A cleaning robot hangs by two rubber tyres from the top edge of a tilted solar module. This part is the rail they run on. Forty a year.

Datum: x along the module from the carriage's zero, y uphill from the module's top edge, z up from its back face.

- Lies against the frame's edge, which is 35 high and runs from x = -724 to 433. It may not stand above it.
- Tyres cover z = 9.5 to 35.5, with centres from x = -730 to 369, and press downhill with 13 N each.
- Four M4 bracket screws: x = -542, -262, 18, 298; y = 22.
- Stop bolts, M4: x = -641, -621, 175, 195; y = 18. Load 40 N along x.
- Flag holders centred at x = -831 and 487, each 24 long, with two 4.2 screws 13 apart at z = 27.5.
- A safety hook passes below with its tip at y = 28. Overlap it by at least 5, yet free it when it moves 10 uphill.
- Outdoors, wet.

The rail needs an upright face for the tyres and a flat ledge for screws and hook, so it is an angle. The hook sets the ledge: at least 28 + 5 = 33 wide, and under 38 so that a 10 mm push frees it. The upright may be 35 high at most. A 35 x 35 equal angle suits both.

The tyres press the upright against the module's frame, which backs it almost everywhere they run, so a 2 mm wall is enough. Sawn 6063-T6 needs no tooling, and anodising protects it outdoors.

It runs from x = -845 to 515, 1,360 mm in all, so that both flag holders sit fully on it. Twelve 4.5 mm holes are drilled in a jig: eight in the ledge for brackets and stops, and four in the upright for the flag holders.

The model, in FreeCAD:

```python
"""Track. Its corner is the x axis. The edge wheels run on the upright leg."""

import FreeCAD as App
import Part
from FreeCAD import Vector

MODULE_X = (-724, 433)
MODULE_W = 352
MODULE_DEEP = 35
LIP_H = 1.5
TRACK, TRACK_T = 35, 2  # equal angle
TRACK_X = (-845, 515)
TRACK_SCREW_X, TRACK_SCREW_Y, TRACK_PITCH, TRACK_SCREWS = -542, 198, 280, 4  # the black screws that hold it on its brackets
TRACK_Z = LIP_H - MODULE_DEEP
STOP_IN = 33  # from the module's end to the end of a stop's flange
TRACK_STOP_W, TRACK_STOP_Y, TRACK_STOP_BOLTS = 14, (194, 232), 20  # TRACK_STOP_Y: its bolts and its tip
FLAG_X = (-831, 487)
FLAG_SCREWS = 13
FLAG_SCREW_Z = -6
BEAM_L = 400
PLATE = 3
M4_CLEAR = 4.5
CATCH_X = -34
CATCH_W = 58
FINGER_X = -147
TRAVEL = (MODULE_X[0] + STOP_IN - FINGER_X, MODULE_X[1] - STOP_IN - BEAM_L / 2)
RIGHT = Vector(1, 0, 0)
DOWNHILL = Vector(0, -1, 0)
OUT = Vector(0, 0, 1)
SIDES = (-1, 1)


def at(x, y, z, z_dir=OUT, x_dir=RIGHT):
    """A place on the module, y from its middle and z from its glass, with the ways that a piece's own z and x point there."""
    return App.Placement(Vector(x, y, z), App.Rotation(x_dir, z_dir.cross(x_dir), z_dir, "ZXY"))


def shift(x, y, z):
    return App.Placement(Vector(x, y, z), App.Rotation())


def angle_section(leg, wall):
    return [(0, 0), (leg, 0), (leg, wall), (wall, wall), (wall, leg), (0, leg)]


TRACK_STOPS = [at(end + CATCH_X + s * CATCH_W / 2 - TRACK_STOP_W * (s < 0), TRACK_STOP_Y[0], TRACK_Z - PLATE) for s, end in zip(SIDES, TRAVEL)]
TRACK_BOLTS = [stop * shift(x, 0, PLATE + TRACK_T) for stop in TRACK_STOPS for x in (-TRACK_STOP_BOLTS, 0)]
TRACK_SCREW_PLACES = [at(TRACK_SCREW_X + k * TRACK_PITCH, TRACK_SCREW_Y, TRACK_Z + TRACK_T) for k in range(TRACK_SCREWS)]
FLAG_SCREW_PLACES = [at(x + s * FLAG_SCREWS / 2, MODULE_W / 2, FLAG_SCREW_Z, DOWNHILL) for x in FLAG_X for s in SIDES]


def track_holes():
    """(place, diameter) of the holes for the brackets, the track stops and the flag blocks."""
    return [(shift(0, -MODULE_W / 2, -TRACK_Z) * place, M4_CLEAR) for place in TRACK_SCREW_PLACES + TRACK_BOLTS + FLAG_SCREW_PLACES]


points = [Vector(TRACK_X[0], y, z) for y, z in angle_section(TRACK, TRACK_T)]
track = Part.Face(Part.makePolygon(points + points[:1])).extrude(Vector(TRACK_X[1] - TRACK_X[0], 0, 0))
for place, d in track_holes():
    hole = Part.makeCylinder(d / 2, TRACK_T, Vector(0, 0, -TRACK_T))
    track = track.cut(hole.transformed(place.toMatrix()))

result = track
Part.show(result)
```
